- Winding shaft of a wind-up walking toy. The key turns it, it coils the mainspring, and it drives the main gear through a click. 50,000 a year.
- Distances run from the motor's mid-plane, positive toward the key.
- Motor plates: inner faces at ±4.5 mm, 0.61 thick. Holes: 3.3 mm on the key side, 2.6 mm on the other.
- Mainspring: strip 0.3 × 5.9 mm, centred at −1.35. Its inner end is straight, then hooked to a 1.2 mm inside radius. The coils must not wrap tighter than 2.4 mm radius.
- Click: 0.2 thick, 5.04 mm square hole, lying from 2.25 to 2.45. It turns with the arbor.
- Main gear: 0.76 thick, bore 6.3 mm, next to the click on the key side. It turns freely on the arbor.
- A moving leg at 7.2 to 7.8 leaves 2.1 mm radius free.
- Key: standard 2.5 mm square, seated at 12.5. The toy's side is at 20.3, and nothing may stick out of it.
- Torque: 100 N mm, 300 if forced.

Everything on this shaft is stacked along one axis, so it is cold headed from C10C wire in steps, with little waste, then zinc plated.

The 4.8 mm hub gives the coils their 2.4 mm radius. A 0.4 mm slit, open at the end away from the key, lets the spring slide in edgeways with no rivet. Its mouth is milled to a 1.15 mm radius so that the hook doesn't lie on a sharp edge. The cutter has to pass the pivot, so the milling starts too far out to run smoothly into the slit. Left sharp, the corner between them would stand 1.23 mm from the hook's centre, 0.03 mm into the strip. It is rounded to a 0.3 mm radius, all along the hub, which brings it down to 1.20 mm, level with the strip's inner face.

The gear runs on a 6.2 mm seat between click and a 7.2 mm collar, with 0.14 mm of play. The click sits on a 5 mm square, and a lip staked out to 6.5 mm keeps it there. Shoulders at ±4.4 leave 0.2 mm of end float between the plates.

Outside the collar the shaft is 3.2 mm, then a 2.5 mm square from 12.5 to 19.5 with a pointed end for finding the key. Forced to 300 N mm, the square sees 300 / (0.208 × 2.5³) = 92 MPa in shear.

The model, in CadQuery:

```python
"""Arbor."""

import math

import cadquery as cq

RIVET_H, LEAD_IN = 0.3, 0.3
PLATE_IN, FLOAT = 4.5, 0.1
SHOULDER_AT = PLATE_IN - FLOAT
ARBOR_D, ARBOR_COLLAR_D, GEAR_SEAT_D, CLICK_AF, ARBOR_PIVOT_D, HUB_D, SLIT_W = 3.2, 7.2, 6.2, 5, 2.5, 4.8, 0.4
KEY_AF, KEY_CORNERS_D, KEY_SQUARE, KEY_POINT = 2.5, 3.1, (12.5, 19.5), 0.8  # the square for a 2.5 mm clockwork key
MAIN_Z, MAIN_T, CLICK_Z, CLICK_T = 2.55, 0.76, 2.25, 0.2
SPRING_W = 5.9
SPRING_Z = -1.35
HOOK_R = 1.35
HOOK_AT = 1
RUN_OUT_W, RUN_OUT_FROM = 25.4 / 16, -57  # where the spring leaves the arbor's slit
RUN_OUT_PATH_R = HOOK_R - SLIT_W / 2 + RUN_OUT_W / 2
RUN_OUT_CORNER_R = 0.3  # where the milled mouth meets the slit, under the hook
PIVOT_END = 5.6


def squared(flats, d, start, end):
    """What milling a square takes off a round shank, which rounds its corners."""
    return cq.Workplane("XY", origin=(0, 0, start)).rect(d + 1, d + 1).rect(flats, flats).extrude(end - start)


def run_out(r, angle):
    """A point around the middle of the hook."""
    a = math.radians(angle)
    return HOOK_AT + r * math.cos(a), HOOK_R + r * math.sin(a)


SPRING_EDGE = SPRING_Z + SPRING_W / 2 + 0.05

click_d, tip = GEAR_SEAT_D - 0.2, KEY_SQUARE[1]
click_end, seat_end = CLICK_Z + CLICK_T, MAIN_Z + MAIN_T + 0.04
lip_d = GEAR_SEAT_D + 0.3

# the turned shaft: radius, z
profile = [
    (0, -PIVOT_END),
    (ARBOR_PIVOT_D / 2 - LEAD_IN, -PIVOT_END),
    (ARBOR_PIVOT_D / 2, -PIVOT_END + LEAD_IN),
    (ARBOR_PIVOT_D / 2, -SHOULDER_AT),
    (HUB_D / 2 - LEAD_IN, -SHOULDER_AT),
    (HUB_D / 2, -SHOULDER_AT + LEAD_IN),
    (HUB_D / 2, CLICK_Z - RIVET_H / 2),
    (lip_d / 2, CLICK_Z - RIVET_H / 2),
    (lip_d / 2, CLICK_Z),
    (click_d / 2, CLICK_Z),
    (click_d / 2, click_end),
    (GEAR_SEAT_D / 2, click_end),
    (GEAR_SEAT_D / 2, seat_end),
    (ARBOR_COLLAR_D / 2, seat_end),
    (ARBOR_COLLAR_D / 2, SHOULDER_AT),
    (ARBOR_D / 2, SHOULDER_AT),
    (ARBOR_D / 2, KEY_SQUARE[0]),
    (KEY_CORNERS_D / 2, KEY_SQUARE[0]),
    (KEY_CORNERS_D / 2, tip - 1.25 * KEY_POINT),
    (KEY_CORNERS_D / 2 - KEY_POINT, tip),
    (0, tip),
]

# The mouth of the hub's slit is milled round, where the mainspring's hook lies on it.
inner, outer = RUN_OUT_PATH_R - RUN_OUT_W / 2, RUN_OUT_PATH_R + RUN_OUT_W / 2
mouth = (
    cq.Workplane("XY", origin=(0, 0, -SHOULDER_AT))
    .moveTo(*run_out(inner, RUN_OUT_FROM))
    .threePointArc(run_out(inner, RUN_OUT_FROM / 2), run_out(inner, 0))
    .tangentArcPoint(run_out(outer, 0), relative=False)
    .threePointArc(run_out(outer, RUN_OUT_FROM / 2), run_out(outer, RUN_OUT_FROM))
    .tangentArcPoint(run_out(inner, RUN_OUT_FROM), relative=False)
    .close()
    .extrude(SPRING_EDGE + SHOULDER_AT)
)

slit = cq.Workplane("XY", origin=(0, 0, SPRING_EDGE)).rect(ARBOR_COLLAR_D, SLIT_W).extrude(-2 * PIVOT_END)

arbor = (
    cq.Workplane("XZ")
    .polyline(profile)
    .close()
    .revolve(360, (0, 0, 0), (0, 1, 0))
    .cut(squared(CLICK_AF, click_d, CLICK_Z, click_end))
    .cut(squared(KEY_AF, KEY_CORNERS_D, *KEY_SQUARE))
    .cut(mouth)
    .cut(slit)
)

result = (
    arbor.edges("|Z")
    .edges(
        cq.selectors.BoxSelector(
            (ARBOR_PIVOT_D / 2, SLIT_W / 2 - 0.001, -SHOULDER_AT),
            (HUB_D / 2, SLIT_W / 2 + 0.001, SPRING_EDGE),
        )
    )
    .fillet(RUN_OUT_CORNER_R)
)
```
